Two jobs for one nut on a hand-turned worm shaft: take the play out of the shaft's bearings, and act as a brake so that a light touch does not turn the shaft.

All lengths run outward from the outer bearing's face, in mm. The bearing's inner ring is 14 outside; its outer ring spans 18 to 22 and stands still. The shaft's M10x1 thread runs from 0.5 to 15, and a 5 thick locknut must fit behind. The bearing's 22 bore continues to 3; beyond 3.4 a ring of 23 bore turns round the nut.

The brake's spring is a wave washer, 17.5 x 21.5, resting on the outer ring. It gives 100 N at 1.5 height, and about 0.1 Nm of drag is wanted. The nut must be adjustable by spanner with the 23 ring removed. 300 a year; light grease.

The nut turns while the spring stands still, so its face rubs for life. Aluminium bronze suits that against spring steel. Nose, friction face and thread are turned in one chucking, which keeps them square to each other.

The 13.5 mm nose touches only the inner ring. It is 1.5 mm long, so once it seats, the spring is at its 100 N height whatever the preload. Drag is 100 N x 9.75 mm x 0.1, close to 0.1 Nm.

The flange is 21.5 mm and turns with 0.25 mm clearance in the 22 mm bore. A 10.5 mm relief, 2 mm deep, clears the start of the shaft's thread and leaves 6 mm of nut thread.

Overall length is 8 mm, which with the locknut uses 13 of the 15 mm. Two flats, 19 mm apart, begin at 4 mm, 1 mm outside the bearing's bore, where a spanner reaches them.

The part in build123d (millimetres):

```python
"""Preload nut."""

from build123d import *

NUT_D = 21.5
NUT_T = 8
NUT_NOSE_D = 13.5
NUT_ROOM_D = 10.5
NUT_ROOM = 2
NUT_FLATS = 19
NUT_FLAT_H = 4
DRAG_T = 1.5
SHAFT_D = 10


def half_section(outline):
    """The face between the z axis and an outline of (diameter, z)."""
    with BuildSketch(Plane.XZ) as section:
        Polygon((0, outline[0][1]), *[(d / 2, z) for d, z in outline], (0, outline[-1][1]), align=None)
    return section.sketch


with BuildPart() as nut:
    revolve(half_section([(NUT_NOSE_D, 0), (NUT_NOSE_D, DRAG_T), (NUT_D, DRAG_T), (NUT_D, NUT_T)]), Axis.Z)
    with Locations(Plane.YX):
        CounterBoreHole(SHAFT_D / 2, NUT_ROOM_D / 2, NUT_ROOM)
    with BuildSketch(Plane.XY.offset(NUT_T)):
        Circle(NUT_D)
        Rectangle(2 * NUT_D, NUT_FLATS, mode=Mode.SUBTRACT)
    extrude(amount=-NUT_FLAT_H, mode=Mode.SUBTRACT)

result = nut.part
```
